Under a tool-change arm, a cap closes the hub and secures the arm to its vertical shaft. Datum: the hub's flat lower face and the shaft's axis; mm.

- Hub: 96 diameter. The shaft's end is flush with its lower face and has an M10 thread in the middle. Around the shaft is an open recess of 60 diameter with a clamping ring, which also ends flush with the hub's lower face.
- Two spring wells, 12 diameter, open downwards at radius 38, opposite each other. Each spring, 11 across, pushes down on the cap with about 20 N.
- If the clamping ring slips, the cap must lift the arm with two 7 kg tools and push them home: 500 N.
- Coolant and chips from below.
- 120 a year.

Two wells set the diameter. Their outer edge is at radius 44, so the cap is 92 mm across and covers them, yet stays 2 mm inside the hub's rim and can't catch a tool.

It is a plain disc, turned from C45 and blackened against coolant. One M10 screw through an 11 mm hole draws it up. Hub, ring and shaft end are flush only within their tolerances, so it seats on whichever stands lowest. If that isn't the hub, a slipping arm sinks by the small gap before the cap carries it. The 500 N of the emergency case is little for that screw, and the 12 mm thickness keeps the cap stiff out to the springs. The two springs press with equal force on opposite sides, so they don't tip it.

The upper face is flat, with no pockets for the springs, because the wells already guide them. That also means the cap fits in any angular position. Below, the last 4 mm taper to 76 mm, so no sharp rim hangs under the arm.

The part in build123d (millimetres):

```python
"""Arm cap. The hub's lower face lies at z = -38, with the cap below it; z = 0 is the middle of the arm's thickness."""

import math
from functools import cache
from typing import NamedTuple
from build123d import *

ADD = Mode.ADD
CUT = Mode.SUBTRACT
RIGHT = (1, 0, 0)
REAR = (0, 1, 0)
UP = (0, 0, 1)
DOWN = (0, 0, -1)
WAY = {"X": RIGHT, "Y": REAR, "Z": UP}


def across(axis, at):
    """The sketch plane across an axis. Its coordinates are (y, z), (x, z) or (x, y)."""
    return {"X": Plane.YZ.offset(at), "Y": Plane.XZ.offset(-at), "Z": Plane.XY.offset(at)}[axis]


def facing(way, point):
    """A place whose z points along a way."""
    return Plane(point, x_dir=REAR if way[0] else RIGHT, z_dir=way).location


def polar(radius, degrees):
    return radius * math.cos(math.radians(degrees)), radius * math.sin(math.radians(degrees))


def on_circle(diameter, count, start=0):
    return [polar(diameter / 2, start + 360 * k / count) for k in range(count)]


def outline(plane, corners):
    """A sketch through corners (u, v), or (u, v, radius) where they are rounded."""
    with BuildSketch(plane) as shape:
        Polygon(*[p[:2] for p in corners], align=None)
        for radius in sorted({p[2] for p in corners if len(p) > 2}):
            spots = [p for p in corners if p[2:] == (radius,)]
            fillet([v for v in shape.vertices() if any(math.dist((v.X, v.Y), p[:2]) < 1e-4 for p in spots)], radius)
    return shape.sketch


def prism(axis, start, end, corners, mode=ADD):
    extrude(outline(across(axis, start), corners), end - start, dir=WAY[axis], mode=mode)


def hexagon(start, end, flats, mode=ADD):
    prism("Z", start, end, on_circle(flats / math.cos(math.pi / 6), 6), mode)


def turned(corners, mode=ADD):
    """A section of (radius, z) revolved about z."""
    revolve(outline(Plane.XZ, corners), Axis.Z, mode=mode)


CAP, BUTTON, HEX = "ISO4762", "ISO7380", "ISO4017"
SCREW_NAMES = {CAP: "Cap screw", BUTTON: "Button screw", HEX: "Hexagon screw"}
HEADS = {CAP: {3: (5.5, 3, 2.5), 4: (7, 4, 3), 5: (8.5, 5, 4), 6: (10, 6, 5), 8: (13, 8, 6), 10: (16, 10, 8), 12: (18, 12, 10), 16: (24, 16, 14), 20: (30, 20, 17)},
         BUTTON: {4: (7.6, 2.2, 2.5), 5: (9.5, 2.75, 3), 6: (10.5, 3.3, 4), 8: (14, 4.4, 5)}, HEX: {6: (11, 4, 10), 8: (14.4, 5.3, 13)}}  # across, high, key
CLEARANCE = {3: 3.4, 4: 4.5, 5: 5.5, 6: 6.6, 8: 9, 10: 11, 12: 13.5, 16: 17.5, 20: 22}  # ISO 273, medium
COUNTERBORE = {4: 8, 5: 10, 6: 11, 8: 15, 10: 20, 12: 20, 16: 26, 20: 33}


class Screws(NamedTuple):
    """Like screws of one joint. A place is the middle of the face under the head; grip is what the shank passes freely."""
    standard: str
    d: int
    length: int
    grip: float
    places: list

    def piece(self):
        return f"{SCREW_NAMES[self.standard]} M{self.d}x{self.length}"

    def at(self, *frames):
        return self._replace(places=[frame * place for frame in frames for place in self.places])

    def within(self, frame):
        return self.at(frame.inverse())

    def ways(self):
        return [tuple(round(c, 6) + 0.0 for c in place.z_axis.direction) for place in self.places]

    def both_sides(self):
        twins = [facing((-w[0], w[1], w[2]), (-p.position.X, p.position.Y, p.position.Z)) for p, w in zip(self.places, self.ways())]
        return self._replace(places=self.places + twins)

    def also(self, way, points):
        return self._replace(places=self.places + [facing(way, p) for p in points])

    def copies(self):
        return [place * make_screw(self.standard, self.d, self.length) for place in self.places]


def caps(d, length, grip, way, points):
    return Screws(CAP, d, length, grip, []).also(way, points)


def clear(*sets, sink=0):
    """Clearance holes, counterbored where the heads are sunk."""
    for screws in sets:
        with Locations(*screws.places):
            Cylinder(CLEARANCE[screws.d] / 2, screws.grip, align=(Align.CENTER, Align.CENTER, Align.MAX), mode=CUT)
            if sink:
                Cylinder(COUNTERBORE[screws.d] / 2, sink, align=(Align.CENTER, Align.CENTER, Align.MIN), mode=CUT)


@cache
def make_screw(standard, d, length):
    head, high, key = HEADS[standard][d]
    crown = [(head / 2, 0.9 * high), (0.45 * head, high)] if standard == CAP else [(head / 2, 0.15 * high), (0.42 * head, 0.65 * high, 0.4 * d), (0.6 * key, high)]
    with BuildPart() as screw:
        shank = [(0, -length), (d / 2 - 0.5, -length), (d / 2, 0.5 - length), (d / 2, 0)]
        if standard == HEX:
            turned([*shank, (0, 0)])
            hexagon(0, high, key)
        else:
            turned([*shank, (head / 2, 0), *crown, (0, high)])
            hexagon(0.45 * high, high, key, CUT)
    return screw.part


ARM_HUB = 38
ARM_CAP_SCREWS = caps(10, 30, 12, DOWN, [(0, 0, -ARM_HUB - 12)])
ARM_HUB_D = 96

with BuildPart() as cap:
    turned([(0, -ARM_HUB), (ARM_HUB_D / 2 - 2, -ARM_HUB), (ARM_HUB_D / 2 - 2, -ARM_HUB - 8), (ARM_HUB_D / 2 - 10, -ARM_HUB - ARM_CAP_SCREWS.grip), (0, -ARM_HUB - ARM_CAP_SCREWS.grip)])
    clear(ARM_CAP_SCREWS)

result = cap.part
```
